At the outer end of each half of a pool robot's brush, one piece has to take the drive from a gear outside the chassis, run in the chassis cheek and turn the brush inside. Let z = 0 be the outer face of the cheek's boss. An idler of 20 teeth, module 1.5, 20°, lies from z = 0.3 to 8.3 with its axis 28.5 mm away. The bearing hole is plain plastic, 16.4 mm across and 7 mm long. Inside, the brush tube has an 11.1 mm square socket from z = -7.4 to -19.7, with a hole for a 3.5 mm thread-forming screw at its bottom. The piece goes in from outside. It turns at about 54 rpm in sandy water without grease, and a jammed brush loads it with 1.5 N m. 60,000 a year.

Gear, journal and driver lie on one line, so I mould them as one acetal piece. It slides wet in the plastic cheek and needs no bush.

The idler's distance gives 2 x 28.5 / 1.5 - 20 = 18 teeth, 8 mm wide. A jam means 1.5 / 0.0135 = 111 N on a tooth, about 111 / (8 x 1.5 x 0.31) = 30 MPa, half of what acetal bears before it yields.

The journal is 16.1 mm, with about 0.3 mm of play for water and fine grit. The 11 mm square has rounded corners and stays within the journal's diameter, so it passes through the bearing from outside.

The piece is hollow in steps of 17, 10 and 7.4 mm. This keeps the walls from sinking and lets a screw reach the floor of 2.5 mm at the inner end, where it pulls the square into the brush tube.

CAD program (build123d, mm):

```python
"""Brush pinion. Gear, journal and the square that turns the brush. Z outward from the gear's inner face, which lies 0.3 outside the face of the cheek's boss."""

import math
from build123d import *

DRAFT = 0.6
SKIN = 2.5
SIDES = (-1, 1)
CUT = Mode.SUBTRACT
ST35 = (3.5, 2.8, 3.9, 8)
CLEAR = 2
GEAR_W = 8
CORE_END = 144.8
BRUSH_MODULE = 1.5
BRUSH_TEETH = 18
TRAIN_X = 152.5
JOURNAL_D = 16
SQUARE = 11
SQUARE_X = 132.5


def polar(r, angle, about=(0, 0)):
    return about[0] + r * math.cos(math.radians(angle)), about[1] + r * math.sin(math.radians(angle))


def span(middle, size):
    return middle - size / 2, middle + size / 2


def raise_(sketch, start, end, draft=DRAFT, mode=Mode.ADD, plane=Plane.XY):
    """Extrudes a flat sketch from height start on the plane to height end; it narrows on the way by the draft."""
    prism = extrude(sketch.faces(), abs(end - start), taper=draft, mode=Mode.PRIVATE)
    solids = [solid if solid.center().Z * (end - start) > 0 else solid.mirror(Plane.XY) for solid in prism.solids()]
    add([plane.offset(start) * solid for solid in solids], mode=mode)


def oblong(xs, ys, r=0):
    with BuildSketch(mode=Mode.PRIVATE) as sketch:
        with Locations((sum(xs) / 2, sum(ys) / 2)):
            size = abs(xs[1] - xs[0]), abs(ys[1] - ys[0])
            RectangleRounded(*size, r) if r else Rectangle(*size)
    return sketch.sketch


def pad(xs, ys, start, end, r=0, draft=DRAFT, mode=Mode.ADD, plane=Plane.XY):
    """A drafted block, rib or pocket."""
    raise_(oblong(xs, ys, r), start, end, draft, mode, plane)


def peg(spots, d, start, end, draft=DRAFT, mode=Mode.ADD, plane=Plane.XY):
    """Drafted round bosses or holes."""
    with BuildSketch(mode=Mode.PRIVATE) as sketch:
        with Locations(*spots):
            Circle(d / 2)
    raise_(sketch.sketch, start, end, draft, mode, plane)


def bore(spots, d, start, end, plane=Plane.XY):
    peg(spots, d, start, end, 0, CUT, plane)


def gear(module, teeth, backlash=0.2):
    """Involute spur teeth, 20 degrees; one tooth points along X."""
    pitch = module * teeth / 2
    base, root, tip = pitch * math.cos(math.radians(20)), pitch - 1.25 * module, pitch + module
    involute = lambda r: math.tan(a := math.acos(min(base / r, 1))) - a
    half = lambda r: math.degrees((math.pi * module / 2 - backlash) / (2 * pitch) + involute(pitch) - involute(r))
    foot, step = max(base, root), 360 / teeth
    with BuildSketch(mode=Mode.PRIVATE) as sketch:
        with BuildLine(mode=Mode.PRIVATE) as tooth:
            for way in SIDES:
                ThreePointArc(*[polar(r, way * half(r)) for r in (foot, (foot + tip) / 2, tip)])
                if foot > root:
                    Line(polar(root, way * half(foot)), polar(foot, way * half(foot)))
            Line(polar(tip, -half(tip)), polar(tip, half(tip)))
            Line(polar(root, half(foot)), polar(root, step - half(foot)))
        make_face([edge.rotate(Axis.Z, k * step) for k in range(teeth) for edge in tooth.edges()])
    return sketch.sketch


with BuildPart() as pinion:
    raise_(gear(BRUSH_MODULE, BRUSH_TEETH), 0, GEAR_W, 0)
    peg([(0, 0)], JOURNAL_D + 0.1, 0, CORE_END - TRAIN_X, 0.5)
    pad(span(0, SQUARE), span(0, SQUARE), CORE_END - TRAIN_X, SQUARE_X - TRAIN_X, 1, 0.5)
    peg([(0, 0)], 17, GEAR_W, SKIN, 2, CUT)
    peg([(0, 0)], 10, SKIN, CORE_END - TRAIN_X + SKIN, mode=CUT)
    peg([(0, 0)], 7.4, 0, SQUARE_X - TRAIN_X + SKIN, mode=CUT)
    bore([(0, 0)], ST35[CLEAR], SQUARE_X - TRAIN_X, 0)

result = pinion.part
```
